Under each of the five narrow driven wheels of our card transport runs a free roller that presses the card up. Please design it; we need 300 a year, five to a machine.

Its axle is a fixed spring wire, 1.5 mm across, lying 7 mm below the surface that the card slides on. The roller's top should stand 0.5 mm above that surface. It comes up through a slot 17 mm long in the card's direction and 6 mm wide, which also has to keep it in place along the wire. The rubber tyre above is 5 mm wide. The nip force is about 4 N and cards pass at about 160 mm/s. There is paper dust and nobody will oil it. It must not mark the card.

Without oil, the roller itself has to be the bearing, so I make it from acetal, which runs dry on steel wire. Axle depth and height above the surface give the diameter: 2 x 7.5 = 15 mm. At 160 mm/s it turns about 3.4 times a second, and 4 N on 1.5 x 5 mm is only 0.5 MPa, so a plain bore is enough.

The bore is 1.6 mm, 0.1 more than the wire, so dust doesn't jam it. The width is 5 mm, like the tyre, which leaves 0.5 mm at each side of the slot. The slot's walls keep it on the wire, and no clip is needed.

Both rims have a 0.4 mm chamfer, so no sharp edge meets the card. It is turned and drilled in one chucking, which keeps the bore concentric with the rim.

The part in FreeCAD (millimetres):

```python
"""Idler."""

import FreeCAD as App
import Part
from FreeCAD import Vector

UP = Vector(0, 0, 1)
LEAD_IN = 0.4
FEED_TYRE_W = 5
IDLER_D, IDLER_L, IDLER_BORE = 15, FEED_TYRE_W, 1.6


def rod(d, z0, z1):
    return Part.makeCylinder(d / 2, z1 - z0, Vector(0, 0, z0), UP)


idler = rod(IDLER_D, -IDLER_L / 2, IDLER_L / 2)
rims = [e for e in idler.Edges if isinstance(e.Curve, Part.Circle)]
idler = idler.makeChamfer(LEAD_IN, rims)
idler = idler.cut(rod(IDLER_BORE, -IDLER_L, IDLER_L))

result = idler
Part.show(result)
```
